When a fuse link melts, a knee in the fuse tube's mounting has to fold quickly and pull the burnt tail away. Design the spring that folds it.

1. It sits round a spacer 11 mm across on the knee's pivot, between steel cheeks 8 mm apart.
2. It pushes apart an 8 mm bolt, 21 mm from the pivot, and a 5 mm pin, 22.6 mm from it. With the knee straight they stand 101° apart; folded, 131°.
3. Torque: about 0.8 N·m straight, and at least 0.15 N·m after the 30° fold.
4. Keep within 27 mm of the pivot.
5. It stays wound for years outdoors and works only when a link melts.
6. Yearly need: 20,000.

Turning a joint through 30° from inside an 8 mm slot suits a torsion spring with two straight legs. It is coiled from 2 mm stainless spring wire, which needs no coating.

The coil's mean diameter is 15 mm. That leaves 1 mm round the spacer, so the coil can tighten without gripping it. With 2.4 turns it is 7 mm wide, inside the 8 mm gap.

The legs add about 0.3 turn of flexing wire. The rate is 190,000 x 2⁴ / (64 x 15 x 2.7) = 1,170 N·mm per radian, or 20 N·mm per degree. The fold uses up 0.6 N·m, so 0.8 falls to 0.2 N·m.

At 0.8 N·m the wire is bent to about 1,000 MPa. That is high, so the wire must be hard drawn, and its set over the years needs a test.

Each leg passes between bolt and pin, bears on the inner side of its own, and runs just past it. The longer leg ends 25 mm from the pivot.

The model shows the spring in place with the knee straight, already wound, its legs 36° apart. Coiled to that shape, it would give no torque there. The 0.8 N·m takes 800 / 20.5 = 39° of winding, so the spring is coiled with its legs 75° apart: the same length of wire, in 2.3 turns of 15.7 mm mean diameter.

The model, in CadQuery:

```python
"""Toggle spring, as wound in place with the knee straight; it is coiled with its legs 39° further apart."""

from math import asin, atan2, cos, degrees, hypot, radians, sin
import cadquery as cq

TRUNNION_AT = (186, 0, 138)
TOGGLE_L = 37.5
TOGGLE_TILT = 24.5
STOP_AT = (-15, -2.5)
PIN_D = 5
TUBE_TILT = 19.5
COLLAR_BOLT_Z = -25
KNEE_AT = (0, -46)
SPRING_WIRE, SPRING_R, SPRING_PITCH, SPRING_TURNS = 2, 7.5, 2.1, 2
TOGGLE = cq.Location(TRUNNION_AT, (0, 1, 0), TOGGLE_TILT)
KNEE = TOGGLE * cq.Location((-TOGGLE_L, 0, 0), (0, 1, 0), TUBE_TILT - TOGGLE_TILT)


def xz(frame, x=0, z=0):
    point = (frame * cq.Location((x, 0, z))).toTuple()[0]
    return point[0], point[2]


def polar(start, length, angle):
    return start[0] + length * cos(radians(angle)), start[1] + length * sin(radians(angle))


def spring_leg(x, z, reach):
    """Angle and length of a leg that leaves the coil on one side and bears on the other side of a pin at x, z."""
    return degrees(atan2(z, x) + asin(reach / hypot(x, z))), hypot(x, z) + 1


STOP_LEG = spring_leg(*xz(KNEE.inverse * TOGGLE, *STOP_AT), SPRING_R + (PIN_D + SPRING_WIRE) / 2)
BOLT_LEG = spring_leg(0, COLLAR_BOLT_Z - KNEE_AT[1], -SPRING_R - (8 + SPRING_WIRE) / 2)  # on the M8 collar bolt
SPRING_WRAP = 360 * SPRING_TURNS + 180 + STOP_LEG[0] - BOLT_LEG[0]
SPRING_W = SPRING_PITCH * SPRING_WRAP / 360

coil = cq.Wire.makeHelix(SPRING_PITCH, SPRING_W, SPRING_R, cq.Vector(0, 0, -SPRING_W / 2)).rotate(
    cq.Vector(0, 0, 0), cq.Vector(0, 0, 1), BOLT_LEG[0] + 90
)
spring = (
    cq.Workplane(cq.Plane(origin=coil.positionAt(0), normal=coil.tangentAt(0)))
    .circle(SPRING_WIRE / 2)
    .sweep(coil, isFrenet=True)
)

ends = spring.faces("<Z").val(), spring.faces(">Z").val()
for end, (angle, length) in zip(ends, (BOLT_LEG, STOP_LEG)):
    leg = cq.Solid.extrudeLinear(end, cq.Vector(*polar((0, 0), length, angle)))
    spring = spring.union(cq.Workplane(obj=leg))

result = spring
```
